- Rotating outer half of a mower's hub motor; it carries magnets, outer bearing and wheel. 200,000 a year, wet surroundings.
- Datum: joint face to the inner cover; outward is positive.
- Cover: spigot 115.94 mm, 3 deep; six M4 screws at radius 65.5; its O-ring presses on the joint between radii 58.8 and 60.9.
- Magnet ring: 115.96 mm outside, from 8 to 25, bonded in. Its gap to the stator is only 0.6 mm.
- Bearing: 28 x 8 mm, from 26 to 34, where the fixed axle ends.
- Inside, the stator's hub reaches 25 within radius 11, and its web 20 from there to radius 35; its windings reach 28 between radii 38 and 50.
- Wheel: flat web at 34 with a 35.6 mm centre hole and six M4 screws at radius 26. Its ribs leave radius 80 at the joint and 65 at the web.
- Loads: 6 N m, and 310 N of shock.

The 0.6 mm air gap decides the process. A380 die casting gives the bowl with its bosses in one shot and carries heat away, but no casting holds such a gap. So joint face, 116 mm rotor bore and bearing seat are turned in one chucking, which keeps them on one axis.

Round the magnets the bowl's wall is 2.6 to 3.1 mm thick, and its end is 3 mm. A shoulder at 25 mm stops the magnet ring. The bearing seat, 27.98 mm, grips the outer ring. The end is closed beyond the axle, so no outer seal is needed.

Outside, a low boss of about 35 mm centres the wheel. Six blind M4 threads, 8.2 mm deep, lie in bosses that reach inward between bearing and windings, so water can't follow the screws. At 6 N m each screw passes 38 N. Six ears at the joint take the cover's screws outside the O-ring.

The model, in CadQuery:

```python
"""Hub shell. z runs outward along the axle from the mower's middle; the joint face, the brief's datum, lies at 156."""

import cadquery as cq

WALL = 3  # the bowl's end and the flange at the joint
WEB_Z = 190
WHEEL_SCREW_R = 26
WHEEL_SCREWS = 6
WHEEL_TAP = 8.2
HUB_SCREW_R = 65.5
HUB_SCREWS = 6
HUB_BORE = 116
HUB_JOINT = 156
STACK_Z = 165
STACK = 15
OUTER_BEARING = 182
WHEEL_SEAT = 13.99


def blind_thread(start, deep, d=4, pitch=0.7):
    """A tapped hole with its drilled run-out and the drill's point."""
    r, end = (d - pitch) / 2, deep + 1.6 * pitch
    profile = [(0, 0), (d / 2, 0), (d / 2, deep), (r, deep), (r, end), (0, end + 0.6 * r)]
    return (
        cq.Workplane("XZ")
        .polyline([(u, start - v) for u, v in profile])
        .close()
        .revolve(360, (0, 0, 0), (0, 1, 0))
    )


r, end, seat = HUB_BORE / 2, WEB_Z, OUTER_BEARING

shell = (
    cq.Workplane("XZ")
    .polyline([
        (0, end + 4), (17.4, end + 4), (17.6, end), (r + 2.4, end),
        (r + 3.2, HUB_JOINT + WALL), (r + 5.8, HUB_JOINT + WALL), (r + 6, HUB_JOINT),
        (r + 0.5, HUB_JOINT), (r, HUB_JOINT + 0.5),
        (r, STACK_Z + STACK + 1), (r - 1.5, STACK_Z + STACK + 1), (r - 1.8, end - WALL),
        (17.8, end - WALL), (17.5, seat), (14.4, seat), (WHEEL_SEAT, seat + 0.4),
        (WHEEL_SEAT, seat + 8), (11.5, seat + 8), (11.5, seat + 9.2), (0, seat + 9.2),
    ])
    .close()
    .revolve(360, (0, 0, 0), (0, 1, 0))
    .edges()
    .filter(lambda e: e.geomType() == "CIRCLE" and abs(e.radius() - (r + 2.4)) < 0.01)
    .fillet(2)
)

ears = cq.Workplane("XY", origin=(0, 0, HUB_JOINT)).polarArray(HUB_SCREW_R, 0, 360, HUB_SCREWS)
bosses = cq.Workplane("XY", origin=(0, 0, end - WHEEL_TAP - 4.2)).polarArray(WHEEL_SCREW_R, 0, 360, WHEEL_SCREWS)
shell = shell.union(ears.circle(9.5 / 2).extrude(7, taper=2))
shell = shell.union(bosses.circle(8 / 2).extrude(WHEEL_TAP + 3.2, taper=-2))

thread = blind_thread(end, WHEEL_TAP).val()
threads = (
    cq.Workplane("XY")
    .polarArray(WHEEL_SCREW_R, 0, 360, WHEEL_SCREWS)
    .eachpoint(lambda loc: thread.moved(loc))
)
shell = shell.cut(ears.circle(4 / 2).extrude(7)).cut(threads)

result = shell
```
